Cool the main board of a small drone. Datum: the board's top face under the processor's centre; x left, y to the tail, z up (mm).

- Processor 12 × 12, top at z 1, 2.2 W, under a soft pad that works at 0.75 thick.
- Four motor drivers heat two copper areas on the board at (±6.3, 18.3), each under a pad 6.4 × 15.6 that works at 1.75 thick.
- The frame has three posts under the board, at (±11.4, 0) and (0, 18.3), for 1.4 × 5.5 screws with 2.7 heads. The board has no other fixing.
- Air enters from the ducts at both sides and leaves at the nose.
- Free room: y -10 to 28.6, and up to z 10.8 under a satellite receiver.
- -10 to 40 °C, 1 m parcel drop.
- 1,000,000 pieces a year.

Both pads' working heights put the underside at z 1.75, so one flat plate serves processor and drivers. It is 19.2 × 35 mm and 1.15 mm thick, which just covers all three pads. Die-cast A380 gives plate, fins and feet in one shot, and needs only tumbling.

Three hollow feet stand on the board at the frame's posts. They fix the pads' squeeze whatever the screws' torque, and the same screws clamp the board. The heads sit down inside the feet, 1.5 mm over the board, which leaves 3 mm of a 5.5 mm screw for the post.

Six fins, 5.4 mm high, run lengthwise with the air toward the nose, and add about 21 cm² of surface. They taper from 1.35 to 1.05 mm, so that they leave the die. The middle gap is wider, 3.45 mm at the root, and lets the third screw's head and driver through. The fins end at z 8.3, below the receiver.

CAD program (CadQuery, mm):

```python
"""Heat sink, drawn about the drone's origin: the brief's datum lies at (0, -11, 23.4) here, with the axes the same way."""

import cadquery as cq

CLEAR_D = 1.6
BOARD_Z, BOARD_T = 22.4, 1
SOC_Y = -11
SOC_T = 1
PAD_T = 1
PAD_SQUEEZE = 0.25
DRIVER_Y = (2, 12.6)
DRIVERS_Y = sum(DRIVER_Y) / 2
BOARD_SCREWS = [(-11.4, SOC_Y), (11.4, SOC_Y), (0, DRIVERS_Y)]
SINK_SIZE, SINK_Y, SINK_T, SINK_FIN_H, SINK_FINS, EAR_T = (19.2, 35), -1.8, 1.15, 5.4, (2.4, 5.4, 8.4), 1.5
BOARD_TOP = BOARD_Z + BOARD_T
SINK_Z = BOARD_TOP + SOC_T + PAD_T - PAD_SQUEEZE


def posts(z0, z1, d0, d1):
    """A boss or hole at each of the board's screws, d0 across at z0 and d1 at z1."""
    cone = cq.Solid.makeCone(d0 / 2, d1 / 2, z1 - z0)
    return cq.Workplane(origin=(0, 0, z0)).pushPoints(BOARD_SCREWS).eachpoint(lambda loc: cone.moved(loc), True)


def pad(size, height, radius, grow):
    """A block with round corners, of that size at its foot and wider by grow on each side at its top."""
    foot = cq.Sketch().rect(*size).vertices().fillet(radius)
    head = cq.Sketch().rect(size[0] + 2 * grow, size[1] + 2 * grow).vertices().fillet(radius + grow)
    return cq.Workplane().placeSketch(foot, head.moved(cq.Location(cq.Vector(0, 0, height)))).loft(ruled=True)


def make_heat_sink():
    """Over the processor and the four motor drivers; its fins lie along the air's way from the ducts' vents to the nose."""
    top = SINK_Z + SINK_T
    plate = (
        cq.Workplane(origin=(0, SINK_Y, SINK_Z))
        .rect(*SINK_SIZE)
        .extrude(SINK_T)
        .edges("|Z")
        .fillet(1.5)
    )
    ears = (
        cq.Workplane(origin=(0, SOC_Y, SINK_Z))
        .slot2D(2 * BOARD_SCREWS[1][0] + 5.2, 5.2)
        .extrude(SINK_T)
    )
    fin = pad((1.35, SINK_SIZE[1] - 2), SINK_FIN_H, 0.6, -0.15).val()
    fins = (
        cq.Workplane(origin=(0, SINK_Y, top))
        .pushPoints([(side * x, 0) for x in SINK_FINS for side in (-1, 1)])
        .eachpoint(lambda loc: fin.moved(loc), True)
    )
    screw_holes = (
        cq.Workplane(origin=(0, 0, BOARD_TOP))
        .pushPoints(BOARD_SCREWS)
        .circle((CLEAR_D + 0.1) / 2)
        .extrude(EAR_T)
    )
    return (
        plate.union(ears)
        .union(fins)
        .union(posts(BOARD_TOP, SINK_Z, 4.4, 5))
        .cut(screw_holes)
        .cut(posts(BOARD_TOP + EAR_T, top, 2.9, 3))
    )


result = make_heat_sink()
```
